In a drone's nose bay, the 89 V supply for four lift motors is shared out on one panel. This piece is the panel's base. It sits on the front of a plywood bulkhead, with the fuel tank on the other side. Datum: the panel's centre, x to the right seen from the front, y up; mm.

- Two copper bars, 130 × 20 × 8, at y 44 and 14; screws at x ±58, reaching 8 deep.
- Their cover: screws at x ±73, y 29, reaching 6 deep.
- Arming socket, current sensor and contactor, all at y −36; screws at x −79 and −35, −26 and 4, 14 and 78, reaching 7.5 deep.
- All screws are 2.9 mm self-tapping.
- Up to 440 A for seconds; it must insulate and must not feed a fire.
- About 1.2 kg of equipment, 5 g at landing.
- The bay's floor is 78 below the centre.
- 60 a year.

Live copper next to a fuel bay settles the material first: flame-retardant ABS, which insulates and takes self-tapping screws. The mechanical load is slight. 1.2 kg at 5 g is 60 N, spread over a glued back of 170 × 128 mm.

The thickness comes from the screws. The busbar screws bite 8 mm deep, so a 10 mm sheet keeps their points 2 mm off the bulkhead, and no nuts are needed behind it.

The outline wraps the twelve screws. The outermost is at x 79, which leaves 6 mm to the edge, and the lower edge stays 14 mm above the floor. A flat plate with rounded corners is cut from sheet in one go; the 2.3 mm pilot holes are then drilled, so that the threads form in clean plastic.

The part in CadQuery (millimetres):

```python
"""Bus base."""

import cadquery as cq

BUS_BASE = (170, 128, 10)
BUSBAR_Z = (44, 14)
BUS_FIX = 58
BUS_COVER_FIX = 73
FLANGE = (8, 2)
BUS_UNITS = {"Arming socket": ((36, 50, 30), [(-57, -36)]), "Current sensor": ((22, 36, 28), [(-11, -36)]), "Contactor": ((56, 56, 60), [(46, -36)])}
SIDES = (1, -1)  # right, left


def flange_holes(size, at=(0, 0)):
    return [(at[0] + s * (size[0] + FLANGE[0]) / 2, at[1]) for s in SIDES]


def unit_screws(units):
    return [hole for size, places in units.values() for at in places for hole in flange_holes(size, at)]


BUS_MIDDLE = sum(BUSBAR_Z) / 2
BUS_COVER_SCREWS = [(s * BUS_COVER_FIX, BUS_MIDDLE) for s in SIDES]

base = (
    cq.Workplane("XY")
    .box(*BUS_BASE, centered=(True, True, False))
    .edges("|Z")
    .fillet(8)
    .faces(">Z")
    .workplane(origin=(0, 0, 0))
    .pushPoints([(s * BUS_FIX, z) for s in SIDES for z in BUSBAR_Z] + unit_screws(BUS_UNITS) + BUS_COVER_SCREWS)
    .hole(2.3)
)

result = base
```
